A drone's arm folds by hand about this pin, which also has to squeeze the joint so that a released arm sinks instead of dropping. Across the joint, from the middle of the arm's 10 mm eye (6 mm hole): a 1 mm friction washer on each face of the eye, then a lug on each side that ends at 12 mm, one with a 9 mm hole and the other with a 6 mm hole. Two disc springs, 6.2 mm bore and 1 mm thick, lie nested outside the lug with the small hole, under a 1 mm M5 washer, and must press the friction washers with 2.3 kN without bending the lugs together. Rotor lift adds about 1.6 kN across the pin. It is wet with farm chemicals, and 1,800 are needed a year.

Squeezing a fork usually bends its lugs inward. I avoid that with a stepped pin: a 9 mm neck passes freely through the near lug and its shoulder presses on the friction washer itself. The 6 mm shank carries on through eye and far lug to the springs, their washer and an M5 lock nut.

The 1.6 kN load bends the shank with about 5 N m, or 250 MPa, and the 2.3 kN squeeze puts 200 MPa on the 3.8 mm thread relief. Soft 303 stainless would yield at about that. Hardened 420 is strong enough but pits in chlorides and fertiliser, and a pit in the stretched thread relief can start a crack. So I use 17-4 PH, which yields at about 1000 MPa when aged at 550 °C and resists rust nearly as well as 304. The pin is turned, aged and then ground on neck and shank, with 0.04 mm of play in the holes.

A grinding wheel can't reach into a sharp corner between shank and shoulder; the radius it leaves would foul the friction washer, whose 6.1 mm bore clears the shank by only 0.07 mm. The shank therefore has an undercut there, 1 mm wide and 0.2 mm deep, with a 0.2 mm radius in both corners of its floor. Bending at its far edge is about 3.3 N m, or 200 MPa on 5.56 mm, still less than in the middle of the eye.

The neck stands 3 mm out of its lug and has two flats, 6 mm apart, for a spanner while the nut is set. The shank runs on under the springs and centres them; the thread starts beyond.

CAD program (FreeCAD, mm):

```python
"""Hinge pin, 17-4 PH aged at 550 °C. Z counts from its shoulder toward the nut; the middle of the eye is at z = 6."""

import math

import FreeCAD as App
import Part
from FreeCAD import Vector

LEAD_IN = 0.5
KNUCKLE_FLAT = 24
PIN_D = 6
PIN_NECK_D = 9
PIN_PLAY = 0.04
EYE_W = 10
FRICTION_T = 1
EYE_FACE = EYE_W / 2 + FRICTION_T

PIN_SPRINGS = EYE_FACE + KNUCKLE_FLAT / 2
PIN_NECK, PIN_LENGTH, PIN_FLATS, PIN_FLATS_LENGTH = 9, 29, 6, 2.8
PIN_THREAD, PIN_GROOVE = 5, (3.8, PIN_SPRINGS + 1.7, 1.5)          # diameter, start and width of the thread's relief
UNDERCUT_W, UNDERCUT_DEPTH, UNDERCUT_R = 1, 0.2, 0.2               # where the shank meets the shoulder, for the edge of the grinding wheel
UNDERCUT_FLOOR = (PIN_D - PIN_PLAY) / 2 - UNDERCUT_DEPTH           # radius


def undercut_arc(z, start, end):
    """An arc that touches the undercut's floor, with its centre at height z; angles in degrees."""
    points = []
    for angle in (start, (start + end) / 2, end):
        a = math.radians(angle)
        points.append(Vector(UNDERCUT_FLOOR + UNDERCUT_R + UNDERCUT_R * math.cos(a), 0, z + UNDERCUT_R * math.sin(a)))
    return Part.Arc(*points).toShape()


def pin_section():
    """The profile, with both corners of the undercut's floor rounded."""
    neck, shank, end, (groove, start, width) = (PIN_NECK_D - PIN_PLAY) / 2, (PIN_D - PIN_PLAY) / 2, PIN_THREAD / 2, PIN_GROOVE
    lower = undercut_arc(UNDERCUT_R, 270, 180)
    upper = undercut_arc(UNDERCUT_W - UNDERCUT_DEPTH - UNDERCUT_R * math.tan(math.radians(22.5)), 180, 135)
    floor = Part.makeLine(lower.Vertexes[-1].Point, upper.Vertexes[0].Point)
    points = [(shank, UNDERCUT_W), (shank, start), (groove / 2, start), (groove / 2, start + width), (end, start + width),
              (end, PIN_LENGTH - LEAD_IN), (end - LEAD_IN, PIN_LENGTH), (0, PIN_LENGTH),
              (0, -PIN_NECK), (neck, -PIN_NECK), (neck, 0)]
    rest = Part.makePolygon([upper.Vertexes[-1].Point] + [Vector(x, 0, z) for x, z in points] + [lower.Vertexes[0].Point])
    return Part.Face(Part.Wire([lower, floor, upper] + rest.Edges))


revolved = pin_section().revolve(Vector(0, 0, 0), Vector(0, 0, 1), 360)
pin = Part.makeSolid(revolved.Shells[0])
flat_depth = PIN_NECK_D - PIN_FLATS / 2
for x in (-PIN_NECK_D, PIN_FLATS / 2):
    pin = pin.cut(Part.makeBox(flat_depth, PIN_NECK_D, PIN_FLATS_LENGTH, Vector(x, -PIN_NECK_D / 2, -PIN_NECK)))

result = pin
Part.show(result)
```
